Job: seal the lid of an outdoor electrical box to IP67. There are two boxes to a monitor, so 600 a year.

The box has a flat rim. The lid has a step 3 mm wide and 1.6 deep all round its pocket, open on the pocket's side; outside the step, lid and rim meet metal to metal. With the lid's centre as datum, the pocket measures 86 × 143. At each corner it curves inward round a screw at (±42.5, ±71), on a 7.5 radius, with the transitions rounded to 8.5. Four M3 screws pull the lid down.

The lid is opened now and then for service and often held upside down, and the seal must stay with it. Expect sun, rain and frost.

Metal contact fixes the gap at 1.6, so the sheet's thickness alone sets the squeeze. At 2 mm it is 0.4, or 20%, however hard the screws are tightened.

The ring is 2.4 wide and starts 0.3 outside the pocket's edge, which leaves 0.3 on each side of the 3 mm step. Squeezed rubber keeps its volume: 2.4 × 2 = 4.8 mm², just what the step holds at 3 × 1.6, and the open side takes any excess.

It follows the pocket inside the screws, so no screw hole needs a seal of its own. EPDM stands sun and frost. Self-adhesive sheet keeps the ring on the lid, and laser cutting needs no tool for 600 a year.

The part in CadQuery (millimetres):

```python
"""Lid gasket."""

import cadquery as cq

BOX_W = 95
BOX_H = 152
WALL = 4.5
CORNER_BOSS_R = 7.5
POCKET_R = 8.5
LID_SCREWS = [(x * (BOX_W / 2 - 5), y * (BOX_H / 2 - 5)) for x in (-1, 1) for y in (-1, 1)]
LID_GASKET_T = 2
LID_GASKET_W = 2.4


def box_room(grow):
    """The pocket of box and lid, which passes inside the corner screws."""
    bosses = cq.Workplane("XY").pushPoints(LID_SCREWS).circle(CORNER_BOSS_R).extrude(LID_GASKET_T)
    room = (
        cq.Workplane("XY")
        .rect(BOX_W - 2 * WALL, BOX_H - 2 * WALL)
        .extrude(LID_GASKET_T)
        .cut(bosses)
        .edges("|Z")
        .fillet(POCKET_R)
    )
    return (
        room.faces(">Z")
        .wires()
        .toPending()
        .offset2D(grow)
        .extrude(-LID_GASKET_T, combine=False)
    )


gasket = box_room(LID_GASKET_W + 0.3).cut(box_room(0.3))

result = gasket
```
